A strip tiller's front cross wall carries its bevel gearbox and the lugs for the top link. Take the gearbox's input axis as datum. The side walls' inner faces lie 203.65 mm left and right. The gearbox bolts on from behind by four M12 threads, 50 mm to each side and 50 up and down, and its 45 mm input shaft points forward through the wall. The output shaft reaches 324 mm to the right, through the side wall, so the gearbox must enter 125 mm to the left and 40 high, drop, and slide right. A flange on the gearbox, round that shaft, is held to the right side wall by four more M12 in the same pattern, and the side wall bears the drive chain's pull. The lugs' pin is 130 mm up and 42 ahead of the wall, and pulls with up to 13 kN. Behind the lugs a rib 7.94 mm thick and 45 deep is welded across the wall's back, 138 mm above the axis. Input torque is 900 N m. 100 a year.

The awkward part is getting the gearbox in. Its output shaft sticks out 120 mm past the right wall's inner face, so it can't come straight to its place. The opening for the input shaft is therefore an angled slot: it starts 125 mm to the left and 40 up, drops, and runs right to the axis. At 52 mm wide it leaves 3.5 mm round the 45 mm shaft.

The wall is laser cut from 9.53 mm S355 and welded between the sides over its full height of 330 mm. It reaches 150 mm above the axis, so the top link's lugs find metal behind their whole root. Alone it would yield under their pull: 13 kN amid a span of 407 mm, taken as hinged at the sides, makes 1.32 kN m, and the 124 mm of wall above the slot has a section modulus of only 1880 mm3, so 700 MPa. The rib with 80 mm of wall has 6000 mm3 and sees 220 MPa, against the 355 at which S355 yields.

Four 13.5 mm holes take the gearbox screws. They sit 70.7 mm from the axis, so 900 N m puts 900 / (4 x 0.0707) = 3.2 kN on each, which the friction under a tightened M12 holds.

CAD program (CadQuery, mm):

```python
"""Headstock, drawn flat: x points right, y up and z back from the front face. The gearbox's input axis is at x = 0, y = 680."""

import cadquery as cq

T6 = 6.35
T10 = 9.53
CLEAR = {3: 3.4, 5: 5.5, 6: 7, 8: 9, 10: 11, 12: 13.5, 16: 17.5}
PTO_Z = 680
TILLER_X = 210
TILLER_IN = TILLER_X - T6
BEVEL_WAY_IN = (-125, 40)
BEVEL_SCREWS = [(u, v) for u in (-50, 50) for v in (-50, 50)]  # on its face and on its flange

x, z = BEVEL_WAY_IN
inner_corner = cq.selectors.NearestToPointSelector((x + 26, PTO_Z + 26, T10 / 2))
window = (
    cq.Workplane("XY")
    .polyline([
        (26, PTO_Z - 26), (26, PTO_Z + 26), (x + 26, PTO_Z + 26), (x + 26, PTO_Z + z + 26),
        (x - 26, PTO_Z + z + 26), (x - 26, PTO_Z - 26),
    ])
    .close()
    .extrude(T10)
    .edges(cq.selectors.StringSyntaxSelector("|Z") - inner_corner)
    .fillet(15)
    .edges(inner_corner)
    .fillet(6)
)

result = (
    cq.Workplane("XY")
    .moveTo(0, (500 + 830) / 2)
    .rect(2 * TILLER_IN, 830 - 500)
    .extrude(T10)
    .cut(window)
    .pushPoints([(u, PTO_Z + v) for u, v in BEVEL_SCREWS])
    .circle(CLEAR[12] / 2)
    .cutThruAll()
)
```
